This guard keeps the standard test finger off the three upper contacts of a 690 V, 160 A fuse switch and contains the arc as a blade leaves them; 30,000 a year, in air of up to 55 °C. With heights from the fuses' middle and depths from the base's front rim, the poles stand 33 mm apart, each with jaws 11.3 mm wide at their tips that begin 28.75 mm high and 7 mm deep, a 6 mm blade that swings in from the front and ends 39.25 mm high, and four steel arc plates of 13.6 × 17 × 1 mm that stand from 35 mm high, with a notch for the blade in their lower edge, 7.6 mm wide and 5.5 mm high at its sides, 8 mm in its middle. It goes in from the front between notched side walls 100.8 mm apart, lets gas out upward, away from the hand, and holds a lock's bit, 7.4 × 2 mm, that turns 6 mm deep on an axis 22.5 mm right and 49.3 mm high. The side walls' notches run 22.85 mm deep, between 36.45 and 49.75 mm high. Midway between the poles stand the base's phase walls, up to 2.5 mm thick and from 2.5 mm deep rearward, and in line with them the fuse carrier's 1.4 mm ribs, which end 4 mm in front of the rim. Below the guard, the fuses' end plates swing up to 27.3 mm high and their screw heads up to 29.5 mm.

A blade has to get in where a finger can't, and its arc has to go up instead of out. Flame-retardant PA6-GF30 is moulded with all hollows open along the height, so two mould halves form them without slides.

The blade slots narrow to 6.6 mm, 0.3 mm more than the blade on each side, and flare in front to lead it in. A round 12 mm finger enters by less than 2 mm. The jointed test finger can still reach the jaws' edges from the fuse bay, although shields with a 1 mm wall stand over them, so that demand is missed in part: the edges begin 1.25 mm behind the shields' faces, beside a slot that the finger's tapered tip enters. No wall can close this slot, as the blade needs it. The busbars keep these contacts live at 690 V while the carrier is open, so the guard carries a warning of this above the fuse bay. A laser marks it on the arc chambers' fronts, in the 9 mm between the blade slots and the chambers' tops: a triangle with a lightning flash, 8 mm high, on each outer chamber, and LIVE WHEN OPEN in three lines of 2 mm letters on the middle one. The mark has no depth and the model lacks it, so the part's drawing must show it. This takes a black grade of the plastic that turns light under the laser. A sign sunk in these fronts would need slides in the mould, and a label could come off and fall into the jaws. Only electrically skilled persons may open the switch, and nobody may reach into the bay until the busbars are dead. The warning doesn't keep the finger out, so the lead engineer must decide whether the switch may be sold with this miss.

Each arc chamber has a 1.8 mm front wall and an open top. Its grooves hold the plates at 2.9 mm pitch, which leaves 1.9 mm gaps for the arc. Lips melted 0.7 mm over the plates' edges keep them in.

A post beside the lock's axis stands in front of the turned bit, and a step below stops the bit after a quarter turn. Side tabs snap into the notches.

The part in CadQuery (millimetres):

```python
"""Upper cover."""

import cadquery as cq

DRAFT, WALL, PLAY = 0.6, 2, 0.25
SHUT_OFF = 3  # the lean of faces where the halves of a mould close on each other
POLE_PITCH = 33
POLES = (-POLE_PITCH, 0, POLE_PITCH)
PARTITION = POLE_PITCH / 2
SIDE = 52.9
SIDE_IN = 50.4
TAB_END = 49.5
COVER_TAB = ((0, TAB_END), (0, 37.5), (5, 37.5), (5, 36.7), (11.5, 36.7), (12.6, 38.2), (18, 38.2), (22.6, 39.2), (22.6, TAB_END))
BLADE_Y = 22
FUSE_FRONT = BLADE_Y - 33
LUG_Y = BLADE_Y - 35
COVER_START, COVER_WALL, COVER_END = 29.7, 1.2, 56
SHIELD_START, SHIELD_HALF, SHIELD_Y = 27.5, 7.5, (6.4, 38.5)
BLADE_SLOT = (6.6, 43)
CHAMBER_HALF, CHAMBER_Y, CHAMBER_FLOOR, CHAMBER_END = 8.4, (-9.5, 6), 32, 52
SPLITTERS, SPLITTER_WIDE, SPLITTER_START, SPLITTER_THICK = tuple(-5.5 + 2.9 * k for k in range(4)), 13.6, 35, 1
JAW_GAP = 57.5
JAW_START, JAW_END = JAW_GAP / 2, BLADE_Y + 4
STRAP_Y = 41
CHEEK_X = (43, 47.5)
DECK_Y = (LUG_Y + 0.2, FUSE_FRONT - 0.2)
LOCK_X = 22.5
LOCK_Z = 49.3
LOCK_D = 4
BIT_Y = (CHAMBER_Y[1], CHAMBER_Y[1] + 3)
BIT_SIZE = (2, 7.4)


def about(half, middle=0):
    return middle - half, middle + half


def block(x, y, z, draft=DRAFT):
    """A drafted box: along z it narrows from the first size of that pair to the second."""
    solid = (
        cq.Workplane("XY")
        .center(sum(x) / 2, sum(y) / 2)
        .rect(abs(x[1] - x[0]), abs(y[1] - y[0]))
        .extrude(abs(z[1] - z[0]), taper=draft)
    )
    if z[1] < z[0]:
        solid = solid.mirror("XY")
    return solid.translate((0, 0, z[0]))


root = COVER_START + COVER_WALL
flange = TAB_END - 3.5

cover = (
    block(about(SIDE_IN - 0.7), (-0.2, SHIELD_Y[1]), (COVER_START, root), draft=0)
    .union(block(about(CHEEK_X[0] - 0.7), (-0.2, WALL + 0.3), (root, COVER_END)))
    .union(block(about(SIDE_IN - 0.7), (-0.2, WALL + 0.3), (root, flange)))
)

tab = cq.Workplane("YZ").polyline(COVER_TAB).close().extrude(SIDE, both=True)
for side in (-1, 1):
    cover = cover.union(
        block((side * SIDE_IN, side * SIDE), (0, COVER_TAB[-1][0]), (36, TAB_END))
        .union(block((side * (SIDE_IN - 2), side * SIDE), (0, WALL + 0.2), (36, TAB_END)))
        .intersect(tab)
    )
    cover = cover.cut(block(about(1.3, side * PARTITION), (WALL + 0.5, STRAP_Y), (COVER_START, root), draft=0))

# a shield with a ramped front stands over the edges of each pair of jaws
ramp = (
    cq.Workplane("YZ", origin=(0, SHIELD_Y[0], SHIELD_START))
    .polyline([(2, -1), (-8, 4), (-8, -1)])
    .close()
    .extrude(SIDE, both=True)
)
for x in POLES:
    shield = block(about(SHIELD_HALF, x), (0, SHIELD_Y[1]), (COVER_START, SHIELD_START), draft=SHUT_OFF)
    cover = cover.union(shield.cut(ramp))

for x in about(PARTITION):  # forks lap the carrier's phase ribs
    for prong in about(2.1, x):
        cover = cover.union(block(about(0.9, prong), (DECK_Y[1] + 0.4, 1), (COVER_START, COVER_END - 0.5)))

for x in POLES:
    # the chamber's front takes the lasered warning, above the blade slot; the mark isn't modelled
    cover = cover.union(block(about(CHAMBER_HALF, x), CHAMBER_Y, (COVER_START, CHAMBER_END)))
    cover = cover.cut(block(about(5.6, x), (CHAMBER_Y[0] + 1.8, CHAMBER_Y[1] + 1), (CHAMBER_END, CHAMBER_FLOOR)))
    for y in SPLITTERS:
        cover = cover.cut(
            block(about(SPLITTER_WIDE / 2 + PLAY, x), about(SPLITTER_THICK / 2 + PLAY, y), (CHAMBER_END, SPLITTER_START))
        )
    cover = cover.cut(block(about(SPLITTER_WIDE / 2 + PLAY, x), (-1, 3), (COVER_END, CHAMBER_END)))  # gas vent
    inner, high = 6.1, 0.8  # two lips, drawn as hot-staked over the splitter plates; they are moulded 1 mm wide and 1.6 mm high, clear of the grooves
    for side in (-1, 1):
        cover = cover.union(
            block(
                (x + side * inner, x + side * 8.1),
                (SPLITTERS[0] - 1, SPLITTERS[-1] + 1),
                (CHAMBER_END, CHAMBER_END + high),
                draft=0,
            )
        )

cover = (
    cover
    # the lock's stop
    .union(block((LOCK_X - 4, LOCK_X - BIT_SIZE[0] / 2 + 0.15), (1, BIT_Y[1]), (root, LOCK_Z - BIT_SIZE[0] / 2)))
    # its keeper
    .union(block((LOCK_X - 4, LOCK_X - 1.5), (1, CHAMBER_Y[1]), (root, CHAMBER_END)))
    .cut(block(about(LOCK_D / 2 + 0.4, LOCK_X), (CHAMBER_Y[0], BIT_Y[0] + 0.5), (COVER_END, LOCK_Z - BIT_SIZE[1] / 2 - 1)))
)

# The hollows of a cover's shields; they are open to the rear, so that the cover slides on over the jaws.
for x in POLES:
    cover = cover.cut(
        block(
            about(SHIELD_HALF - COVER_WALL, x),
            (SHIELD_Y[0], STRAP_Y),
            (CHAMBER_FLOOR, JAW_START - PLAY),
            draft=SHUT_OFF,
        )
    )

# Blade slots: narrow enough to stop a 12 mm finger, and flared at the cover's front to lead the blades in.
half, front = BLADE_SLOT[0] / 2, CHAMBER_Y[0]
flank = [(half + 1.5, -1.5), (half + 0.7, 1), (half + 0.7, 3)]
for x in POLES:
    mouth = (
        cq.Workplane("XY", origin=(x, front, SHIELD_START))
        .polyline([*flank, (0, 10), *[(-u, v) for u, v in flank[::-1]]])
        .close()
        .extrude(BLADE_SLOT[1] - SHIELD_START, taper=SHUT_OFF)
    )
    cover = cover.cut(block(about(half, x), (front, JAW_END), (SHIELD_START, CHAMBER_FLOOR))).cut(mouth)

result = cover
```
